We need the plate that joins a prosthetic hand to its base or forearm socket. Datum: centre of its lower face, y to the back of the hand, z up.

Below:
- oval face 67 x 54
- M3 screws from below at (±20, ±7)
- 16.3 mm pilot hole, 1.9 deep
- 13 mm cable opening at (0, 17)

Above:
- the hand's shell, an oval of 65 x 53 where it meets the plate
- frame with M3 threads at (±11.5, 12), screwed from below
- thumb gear with M2.5 screws from above at (-27.2, 5.4) and (-17.3, -15.2), and a 2.5 mm dowel at (-23.2, 4.9)
- thumb pivot, 4 mm, at (-30, -15); its head, 7 across and 1.8 high, is underneath

At (0, 17) sits a grommet for an 8 mm hole in a 1.5 mm wall, with a 12 mm lip 1.8 high. No head or lip may stand below the face.

Load: 3 N m bending, front to back. Sweat; every gram counts. 100 a year.

Threads, a dowel and a pivot in one thin plate call for metal. I mill it from 6061 and anodise it against sweat.

It is 4 mm thick. That sinks the pivot's head in a counterbore 7.5 across and 2.1 deep, with 1.9 mm left above it. The bending load is 3 N m / 14 mm = 214 N on a pair of M3 screws, about 107 N each, which threads in the plate take.

The outline is the shell's 65 x 53 oval. The pivot lies outside it, so an ear of 7 mm radius goes round it and blends in with R4. A 16 mm boss, 1.5 high with a lead-in, enters the pilot hole.

At the cable opening a 13 mm counterbore from below leaves the 1.5 mm wall for the grommet and hides its lip. The frame's screws are countersunk.

A pocket of 29 x 24, 2.5 deep, lies in the top between the screws and saves about 4.5 g.

The part in FreeCAD (millimetres):

```python
"""Wrist plate."""

import math
import FreeCAD as App
import Part
from FreeCAD import Vector

WRIST_T = 4
WRIST_A, WRIST_B, WRIST_END_R = 32.5, 26.5, 23  # four-centre oval: half axes, radius of its ends
PILOT_D, PILOT_H = 16, 1.5
WRIST_HOLES = [(x, y) for x in (-20, 20) for y in (-7, 7)]  # M3, to the base or a socket
CABLE_WAY, CABLE_WAY_D = (0, 17), 13  # the hand's two leads leave here; their plugs pass the opening in the base
GROMMET_HOLE = 8
GROMMET_T = 1.5
WRIST_POCKET, WRIST_POCKET_AT, WRIST_POCKET_DEPTH = (29, 24, 6), (1.5, -9), 2.5  # saves weight
LINK_PIN = 2.5
LINK_SEAT = LINK_PIN - 0.04
REAMED = 0.02  # what the reamer adds to that seat: the dowel is pressed into 2.48
LEAD_IN = 0.4
FOOT_SCREWS = [(-11.5, 12), (11.5, 12)]
SWING = (-30, -15)
BOLT_HEAD_ROOM, BOLT_SUNK, BOLT_EAR = 7.5, 2.1, 7  # in the wrist plate: counterbore, its depth, and radius of the ear
BOLT_D = 4
SWING_SCREWS, SWING_DOWEL = [(-27.2, 5.4), (-17.3, -15.2)], (-23.2, 4.9)  # the bolt and this dowel locate the thumb gear


def rod(point, diameter, length):
    return Part.makeCylinder(diameter / 2, length, Vector(*point))


def sunk_sizes(d):
    """Clearance hole and countersink for an ISO 10642 screw."""
    return round(d + (0.4 if d > 2 else 0.3), 2), round(2.24 * d + 0.1, 2)


def sunk(point, d, length):
    hole, head = sunk_sizes(d)
    cone = Part.makeCone(head / 2, hole / 2, (head - hole) / 2, Vector(*point))
    return cone.fuse(rod(point, hole, length))


def wrist_body():
    """The wrist's oval of four arcs, with the ear under the thumb."""
    c = WRIST_A - WRIST_END_R
    flank = (c * c + WRIST_B ** 2 - WRIST_END_R ** 2) / (2 * (WRIST_B - WRIST_END_R))
    meet = Vector(c, 0, 0) + Vector(c, flank - WRIST_B, 0).normalize() * WRIST_END_R
    edges = []
    for s in (1, -1):
        edges.append(Part.Arc(Vector(s * meet.x, -s * meet.y, 0), Vector(s * WRIST_A, 0, 0), Vector(s * meet.x, s * meet.y, 0)).toShape())
        edges.append(Part.Arc(Vector(s * meet.x, s * meet.y, 0), Vector(0, s * WRIST_B, 0), Vector(-s * meet.x, s * meet.y, 0)).toShape())
    oval = Part.Face(Part.Wire(edges)).extrude(Vector(0, 0, WRIST_T))
    body = oval.fuse(rod((*SWING, 0), 2 * BOLT_EAR, WRIST_T)).removeSplitter()
    corners = [
        e for e in body.Edges
        if len(e.Vertexes) == 2
        and abs(e.Vertexes[0].Z - e.Vertexes[1].Z) > WRIST_T / 2
        and abs(math.dist((e.CenterOfMass.x, e.CenterOfMass.y), SWING) - BOLT_EAR) < 1e-3
    ]
    return body.makeFillet(4, corners)


def wrist_pocket():
    length, width, radius = WRIST_POCKET
    x, y = WRIST_POCKET_AT
    corner = Vector(x - length / 2, y - width / 2, WRIST_T - WRIST_POCKET_DEPTH)
    pocket = Part.makeBox(length, width, WRIST_POCKET_DEPTH, corner)
    return pocket.makeFillet(radius, [e for e in pocket.Edges if e.BoundBox.ZLength > WRIST_POCKET_DEPTH / 2])


pilot = rod((0, 0, LEAD_IN - PILOT_H), PILOT_D, PILOT_H - LEAD_IN)
lead_in = Part.makeCone(PILOT_D / 2 - LEAD_IN, PILOT_D / 2, LEAD_IN, Vector(0, 0, -PILOT_H))
plate = wrist_body().multiFuse([pilot, lead_in]).removeSplitter()

for places, d in ((WRIST_HOLES, 3), (SWING_SCREWS, 2.5), ([CABLE_WAY], GROMMET_HOLE), ([SWING], BOLT_D), ([SWING_DOWEL], LINK_SEAT + REAMED)):
    for at in places:
        plate = plate.cut(rod((*at, 0), d, WRIST_T))
plate = plate.cut(wrist_pocket())
plate = plate.cut(rod((*SWING, 0), BOLT_HEAD_ROOM, BOLT_SUNK))  # head of the swing bolt
plate = plate.cut(rod((*CABLE_WAY, 0), CABLE_WAY_D, WRIST_T - GROMMET_T))  # lower lip of the grommet
for at in FOOT_SCREWS:
    plate = plate.cut(sunk((*at, 0), 3, WRIST_T))

result = plate.removeSplitter()
Part.show(result)
```
